We need the link between a welding robot's swivel and its shoulder. Datum: swivel axis, X forward, Y left, Z from the floor face; mm. Below, the swivel reducer's ring ends at Z 199: pilot 115, 20 high, twelve M5 on 132 from 15°. The neck beneath is 158 across. The shoulder axis runs across at X 40, Z 330. The arm's cheeks turn outside Y ±72, with ends of radius 63. At Y 70 sits a reducer, output face flush: flange 112, underside 9 in, body 94×50, sixteen M4 on 103. At Y −70: seal 80×100×7 over bearing 80×100×10. A 60 square motor, its corners cut to 78 across at the flange and 65 behind, lies on the shoulder axis from Y 13 to −107, out through the bearing. The arm's 13 buffer, at radius 68, 75° up from +X with the arm upright at 0°, and Y −58.5 to −71.5, must stop it beyond −65° (back) and +145° (forward). An M8 swivel buffer points down at X 88. Cable holders need two M5 each side, 24 apart, Z 234. Shoulder peak 333 N m; outdoors-grade sealing; 800 a year.

Two crossing bores in one stiff, closed shape call for a casting: A356 in sand, on its side with two cores, then machined from three sides. Walls are 5 mm.

The neck keeps the 158 mm of the pedestal. Above Z 245 it narrows to flats 92 mm apart, which leaves about 23 mm under the arm's ends as they swing. The floor is 14 mm thick, enough for M5 threads 9.5 mm deep.

The drum is 118 mm across at its ends and 140 long. That leaves 2.5 mm round the reducer's flange recess. The sixteen M4 screws, at about 6 kN each, hold 16 × 6 × 0.15 × 51.5 = 740 N m by friction, over twice the peak.

Cast lugs on the drum at 153° and −84° meet the arm's buffer. Another on the front carries the swivel buffer, and pads at the sides take the cable holders. Drilled dimples mark zero for both joints.

The model, in FreeCAD:

```python
"""Turret."""

import math
import FreeCAD as App
import Part
from FreeCAD import Vector

l_x, l_z = 40, 330  # shoulder axis, from the middle of the foot
stock = 2  # on machined faces of castings
draft = math.tan(math.radians(1.2))
lead = 0.5  # lead-in chamfers
blend = 4  # on the edges and in the corners of castings
pitch = {4: 0.7, 5: 0.8, 8: 1.25}
tap_drill = {4: 3.3, 5: 4.2, 8: 6.8}
point = math.tan(math.radians(20))  # of a 140 degree drill


def above(z, x=0, y=0):
    return App.Placement(Vector(x, y, z), App.Rotation())


def below(z, x=0, y=0):
    return App.Placement(Vector(x, y, z), App.Rotation(Vector(1, 0, 0), 180))


def right(y, x=0, z=0):
    """Faces -Y, the robot's right side, at that distance from the middle. Its X and Y are x and z."""
    return App.Placement(Vector(x, -y, z), App.Rotation(Vector(1, 0, 0), 90))


def left(y, x=0, z=0):
    """Faces +Y. Its X and Y are x and -z."""
    return App.Placement(Vector(x, y, z), App.Rotation(Vector(1, 0, 0), -90))


def front(x, y=0, z=0):
    """Faces +X. Its X and Y are y and z."""
    return App.Placement(Vector(x, y, z), App.Rotation(Vector(1, 1, 1), 120))


def polar(r, angle):
    return r * math.cos(math.radians(angle)), r * math.sin(math.radians(angle))


def ring(d, count, start=0):
    return [polar(d / 2, start + 360 * k / count) for k in range(count)]


def turned(profile, plane=App.Placement()):
    """A solid of revolution about the plane's Z, from (radius, z) corners."""
    corners = [Vector(r, 0, z) for r, z in profile]
    face = Part.Face(Part.makePolygon(corners + corners[:1]))
    return face.revolve(Vector(0, 0, 0), Vector(0, 0, 1), 360).transformed(plane.toMatrix())


def stepped(steps, plane):
    """A round bar along the plane's Z, from (diameter, z) corners."""
    return turned([(0, steps[0][1]), *[(d / 2, z) for d, z in steps], (0, steps[-1][1])], plane)


def rounded(plane, length, width, corner):
    """A rectangle with round corners on the plane."""
    x, y = length / 2 - corner, width / 2 - corner
    up = Vector(0, 0, 1)
    edges = [
        Part.makeCircle(corner, Vector(x, y, 0), up, 0, 90),
        Part.makeLine(Vector(x, y + corner, 0), Vector(-x, y + corner, 0)),
        Part.makeCircle(corner, Vector(-x, y, 0), up, 90, 180),
        Part.makeLine(Vector(-x - corner, y, 0), Vector(-x - corner, -y, 0)),
        Part.makeCircle(corner, Vector(-x, -y, 0), up, 180, 270),
        Part.makeLine(Vector(-x, -y - corner, 0), Vector(x, -y - corner, 0)),
        Part.makeCircle(corner, Vector(x, -y, 0), up, 270, 360),
        Part.makeLine(Vector(x + corner, -y, 0), Vector(x + corner, y, 0)),
    ]
    return Part.Wire(edges).transformed(plane.toMatrix())


def block(plane, length, width, corner, height):
    """A pad or core print that rises from the plane, with draft."""
    less = 2 * draft * abs(height)
    top = plane * above(height)
    return Part.makeLoft([rounded(plane, length, width, corner), rounded(top, length - less, width - less, max(corner - less / 2, 1))], True, True)


def facing(length, width, over):
    """What stands above a machined face."""
    return Part.makeBox(length, width, over, Vector(-length / 2, -width / 2, 0))


def tap(d, depth):
    core, floor = tap_drill[d] / 2, -depth - 2 * pitch[d]
    return turned([(0, 0), (d / 2, 0), (d / 2, -depth), (core, -depth), (core, floor), (0, floor - core * point)])


def drill(d, depth):
    return turned([(0, 0), (d / 2, 0), (d / 2, -depth), (0, -depth - d / 2 * point)])


def bore(d, depth):
    return turned([(0, 0), (d / 2 + lead, 0), (d / 2, -lead), (d / 2, -depth), (0, -depth)])


def seat(d, depth):
    return turned([(0, 0), (d / 2, 0), (d / 2, -depth), (0, -depth)])


def machine(part, cuts):
    """Takes each feature out of the part."""
    for room, plane, spots in cuts:
        tools = [room.transformed((plane * above(0, x, y)).toMatrix()) for x, y in spots]
        part = part.cut(tools).removeSplitter()
    return part


def new_edges(part, body, feature, higher_than=0):
    """The edges that the feature made where it meets the body, without those that lie low down."""
    found = []
    for edge in part.Edges:
        if edge.BoundBox.ZMax <= higher_than:
            continue
        middle = Part.Vertex(edge.valueAt((edge.FirstParameter + edge.LastParameter) / 2))
        if all(middle.distToShape(shape.Shells[0])[0] < 0.01 for shape in (feature, body)):
            found.append(edge)
    return found


middle_spot = [(0, 0)]


def zero_mark(surface, outward):
    """A dimple, drilled in a jig. With a joint at 0, the marks of its two links stand in line, and its encoder is set again by them."""
    plane = App.Placement(surface + outward, App.Rotation(Vector(0, 0, 1), outward))
    return drill(2, 1.8), plane, middle_spot


class CupReducer:
    """A strain wave unit of the high-torque series, with a cup and a crossed-roller bearing. Z points out of its output face."""

    def __init__(self, flange, flange_t, circle, bolt, bolts, body):
        self.flange = flange
        self.flange_t = flange_t
        self.circle = circle
        self.bolt = bolt
        self.bolts = bolts
        self.body = body

    def spots(self):
        return ring(self.circle, self.bolts, 180 / self.bolts)

    def seat(self):
        """How far the flange's underside lies below the output face."""
        return 1 + self.flange_t


l_gear = CupReducer(112, 8, 103, 4, 16, 94)


class HollowReducer:
    """A strain wave unit with a hat, a crossed-roller bearing and a hollow input shaft. Z rises from its fixed face."""

    bolts = 12

    def __init__(self, out_circle, out_pilot, bolt):
        self.out_circle = out_circle
        self.out_pilot = out_pilot
        self.bolt = bolt

    def out_spots(self):
        return ring(self.out_circle, self.bolts, 15)


s_gear = HollowReducer(132, 115, 5)  # its bearing takes 580 N m of tilt; the L drive's peak gives 345
bearings = {"6816": (80, 100, 10)}
neck_d, neck_z = 158, 198
stop_r = 88
turret_z = neck_z + 1
drum_d, drum_half = 118, 70
ledge_z, flat_half, turret_wall = 245, 46, 5
turret_floor = 14
back_z = 268  # where the turret's back leans in toward the drum
pad_size, pad_z, pad_spots = (46, 19, 9), 234, [(-12, 0), (12, 0)]
dog_size = (24, 26, 4)  # the lug that carries the S buffer
l_lugs = (153, -84)  # degrees from +X to the L stops on the drum
pivot_depth = 17.5  # seal and bearing in an idle pivot


def turret_neck(wall):
    """The neck with its two flats and its sloping back; with a wall, the room in it."""
    bottom = turret_z + (turret_floor if wall else -stock)
    neck = stepped([(neck_d - 2 * wall, bottom), (neck_d - 2 * wall, l_z + 10)], above(0))
    for y in (-90, 90):
        slope = [Vector(-90, 0, back_z - 11 - 1.5 * wall), Vector(-4, 0, l_z + 21 - 1.5 * wall), Vector(-90, 0, l_z + 21)]
        face = Part.Face(Part.makePolygon(slope + slope[:1]))
        neck = neck.cut(face.extrude(Vector(0, y, -1.5 * draft * 90))).removeSplitter()
    for way in (-1, 1):
        neck = neck.cut(ledge(way, wall)).removeSplitter()
    return neck


def ledge(way, wall):
    y, z = flat_half - wall, ledge_z - wall
    corners = [Vector(-100, way * y, z), Vector(-100, way * (y + 60), z - 60 * draft), Vector(-100, way * (y + 60), z + 130), Vector(-100, way * y, z + 130)]
    solid = Part.Face(Part.makePolygon(corners + corners[:1])).extrude(Vector(200, 0, 0))
    inner = [e for e in solid.Edges if e.CenterOfMass.distanceToPoint(Vector(0, way * y, z)) < 0.001]
    return solid.makeFillet(7 + wall, inner)


def turret_skin():
    neck = turret_neck(0)
    neck = neck.makeFillet(blend, [e for e in neck.Edges if ledge_z - 3 < e.BoundBox.ZMin < l_z and abs(e.CenterOfMass.y) > 1])
    drum = stepped([(drum_d, -drum_half - stock), (drum_d + 3, 0), (drum_d, drum_half + stock)], right(0, l_x, l_z))
    skin = neck.fuse(drum).removeSplitter()
    skin = skin.makeFillet(1.5 * blend, new_edges(skin, neck, drum))
    dog = block(front(neck_d / 2 - 6, z=turret_z - stock + dog_size[1] / 2 + 1), dog_size[0], dog_size[1] + 2, dog_size[2], stop_r + 13 - neck_d / 2)
    body = skin
    skin = body.fuse(dog).removeSplitter()
    skin = skin.makeFillet(blend - 1, new_edges(skin, body, dog, turret_z + dog_size[2]))
    for hand in (right, left):
        skin = skin.fuse(block(hand(neck_d / 2 - 5, z=pad_z), *pad_size, 7)).removeSplitter()
    for angle in l_lugs:
        x, z = polar(drum_d / 2 + 4, angle)
        turn = App.Placement(Vector(0, 0, 0), App.Rotation(Vector(0, 0, 1), angle))
        lug = block(right(flat_half - 2, l_x + x, l_z + z) * turn, 16, 12, 3, drum_half - flat_half + 1)
        skin = skin.fuse(lug).removeSplitter()
    return skin


def turret_room():
    idle, driven = bearings["6816"][1] - 2 * stock, l_gear.body - 2 * stock
    room = turret_neck(turret_wall)
    room = room.fuse(stepped([(driven - 1, -drum_half - 22), (driven, -drum_half), (driven, -49), (drum_d - 9, -43), (drum_d - 9, 43), (idle - 4, 49), (idle - 4, 53), (idle, 55), (idle, drum_half), (idle - 1, drum_half + 22)], right(0, l_x, l_z))).removeSplitter()
    room = room.fuse(stepped([(s_gear.out_pilot - 2 * stock, turret_z - 22), (s_gear.out_pilot - 2 * stock, turret_z + turret_floor + 1)], above(0))).removeSplitter()
    return room


def reducer_seat(gear, plane, pilot):
    """The seat of a cup reducer whose output face lies in the plane."""
    floor = plane * above(-gear.seat())
    return [
        (seat(gear.flange + 1, gear.seat()), plane, middle_spot),  # recess for the reducer
        (bore(gear.body, pilot), floor, middle_spot),  # reducer pilot
        (tap(gear.bolt, 2 * gear.bolt + 1.5), floor, gear.spots()),  # reducer screws
    ]


turret_cuts = [
    (facing(200, 170, 4), below(turret_z), middle_spot),  # underside
    (bore(s_gear.out_pilot, turret_floor + 0.5), below(turret_z), middle_spot),  # pilot on the S reducer
    (tap(s_gear.bolt, 9.5), below(turret_z), s_gear.out_spots()),  # S reducer screws
    (tap(8, 14), below(turret_z), [(stop_r, 0)]),  # S buffer
    (facing(124, 124, 4), left(drum_half, l_x, l_z), middle_spot),  # driven end
    *reducer_seat(l_gear, left(drum_half, l_x, l_z), 16),
    (tap(5, 4.5), left(neck_d / 2 + 2, z=pad_z), pad_spots),  # left pad
    (facing(124, 124, 4), right(drum_half, l_x, l_z), middle_spot),  # idle end
    (bore(bearings["6816"][1], pivot_depth), right(drum_half, l_x, l_z), middle_spot),  # seal and bearing
    (tap(5, 4.5), right(neck_d / 2 + 2, z=pad_z), pad_spots),  # right pad
    zero_mark(Vector(0, neck_d / 2, turret_z + 4), Vector(0, 1, 0)),
    zero_mark(Vector(l_x + drum_d / 2, drum_half - 4, l_z), Vector(1, 0, 0)),
]

turret = turret_skin().cut(turret_room()).removeSplitter()
turret = machine(turret, turret_cuts)

result = turret
Part.show(result)
```
